A small tubeless tyre with stiff beads cannot be stretched over a one-piece rim, so the rim's inner flange has to come off. This part is that flange. The rim ends in a flat face, 93 mm across at the bead seat and 40 mm at its central recess, with four M4 threads on a radius of 27 mm. The fixed gear case stands 6 mm from that face, but only 3.8 mm at a small boss 30 mm off the wheel's axis. Its 32 mm boss reaches into the recess on that axis. Turning on the spot can push the tyre sideways with the crawler's whole weight, 140 N. Mud and water reach everything. Each crawler has four such wheels, which makes 600 a year.

The flange only has to stand over the bead and lie flat on the rim, so a plain disc is enough. I laser-cut it from 3 mm aluminium 6061, then drill and countersink it.

At 100 mm outside it stands 3.5 mm over the bead seat all round. The sideways push presses it away from the rim's face, so the four screws alone hold it, and it bends over up to 29 mm, from the line through two neighbouring screws out to the bead. If a strip 30 mm wide takes all 140 N, that makes 140 × 29 / (30 × 3² / 6) = 90 MPa. The tyre's air presses the bead the same way, all round. The tyre is widest at a radius of about 64 mm, so each bar adds about π × (64² − 46.5²) × 0.1 = 610 N. If a quarter of that, 152 N, falls on the same strip, it adds 98 MPa. At 1 bar that makes 188 MPa in all, and 6061-T6 yields at about 240 MPa; at 2 bar it would be 286 MPa, and the ring would stay bent. So the tyre must not be pumped above 1 bar. The edge then gives about 0.5 mm toward the gear case, which is less than the smallest gap there. The bore of 40 mm matches the rim's recess and leaves 4 mm round the gear case's boss.

The thickness leaves 3 mm to the gear case and 0.8 mm to its small boss, and the M4 heads, about 2.5 mm deep, sink flush into it. The air must be let out before the screws are loosened, or it throws the ring off. With the four screws out, the tyre can be pushed off the rim sideways.

CAD program (CadQuery, mm):

```python
"""Rim ring."""

import math
import cadquery as cq


def polar(radius, angle, centre=(0, 0)):
    return centre[0] + radius * math.cos(math.radians(angle)), centre[1] + radius * math.sin(math.radians(angle))


CLEARANCE = {1.6: 1.8, 2: 2.4, 2.5: 2.9, 3: 3.4, 4: 4.5, 5: 5.5}
SUNK_HEAD = 2.24  # ISO 10642, times the thread
RIM_D = 100
RIM_FLANGE = 3
RIM_RECESS_D = 40
RIM_SCREWS = [polar(27, 45 + 90 * k) for k in range(4)]

ring = (
    cq.Workplane("XY")
    .circle(RIM_D / 2)
    .circle(RIM_RECESS_D / 2)
    .extrude(RIM_FLANGE)
    .faces(">Z")
    .workplane(origin=(0, 0, RIM_FLANGE))
    .pushPoints(RIM_SCREWS)
    .cskHole(CLEARANCE[4], SUNK_HEAD * 4, 90)
)

result = ring
```
